Ahead of an engine hood, a vehicle's deck has an opening that must be covered but stay accessible for repairs. Two lengthwise rails, 40 wide and with their centres 440 apart, border it. Take the midpoint between the rails' four M6 threaded seats as datum: the seats lie at ±35 lengthwise and ±220 across. The hood ends 61 behind the datum, and a cross beam level with the rails begins 52 ahead of it. The rails are welded, so their spacing varies by about a millimetre. The cover takes rain and tools laid on it, but isn't a step. The maker builds 100 vehicles a year.

A flat plate is enough, since it only bridges the 400 mm between the rails and carries tools. I use 3 mm S235, laser-cut to 114 x 466, with 3 mm corners.

Lengthwise it reaches 57 each way: it laps 5 mm onto the cross beam, which supports the front edge, and stops 4 mm short of the hood, so either can come off without the other. Across, it ends 13 mm outside the screws and 7 mm inside the rails' outer edges, so no edge stands out.

The four screw openings are slots, 6.6 wide and 8.6 long, that run across the vehicle. They take up the rails' varying spacing, while their width keeps the plate in place lengthwise.

The model, in build123d:

```python
"""Engine panel."""

from build123d import *

SIDES = (-1, 1)  # right, left
CLEAR = {3: 3.4, 4: 4.5, 5: 5.5, 6: 6.6, 8: 9, 10: 11, 12: 12.5, 16: 17}
INNER_RAIL_Y = 220
PANEL_T = 3
ENGINE_PANEL_L = 114
ENGINE_PANEL_W = 466
ENGINE_PANEL_SCREWS = [(i * 35, j * INNER_RAIL_Y) for i in SIDES for j in SIDES]


def pad(sketch, plane, depth, mode=Mode.ADD):
    extrude(plane * sketch, depth, dir=plane.z_dir, mode=mode)


def blocks(points, length, width, z0, z1, radius=0, plane=Plane.XY, mode=Mode.ADD):
    with BuildSketch() as sketch:
        with Locations(*points):
            RectangleRounded(length, width, radius) if radius else Rectangle(length, width)
    pad(sketch.sketch, plane.offset(z0), z1 - z0, mode)


def slots(points, length, width, depth, plane, rotation=0):
    with BuildSketch() as sketch:
        with Locations(*points):
            SlotOverall(length, width, rotation=rotation)
    pad(sketch.sketch, plane, depth, Mode.SUBTRACT)


MIDDLE = [(0, 0)]

with BuildPart() as panel:
    blocks(MIDDLE, ENGINE_PANEL_L, ENGINE_PANEL_W, 0, PANEL_T, 3)
    slots(ENGINE_PANEL_SCREWS, CLEAR[6] + 2, CLEAR[6], PANEL_T, Plane.XY, 90)

result = panel.part
```
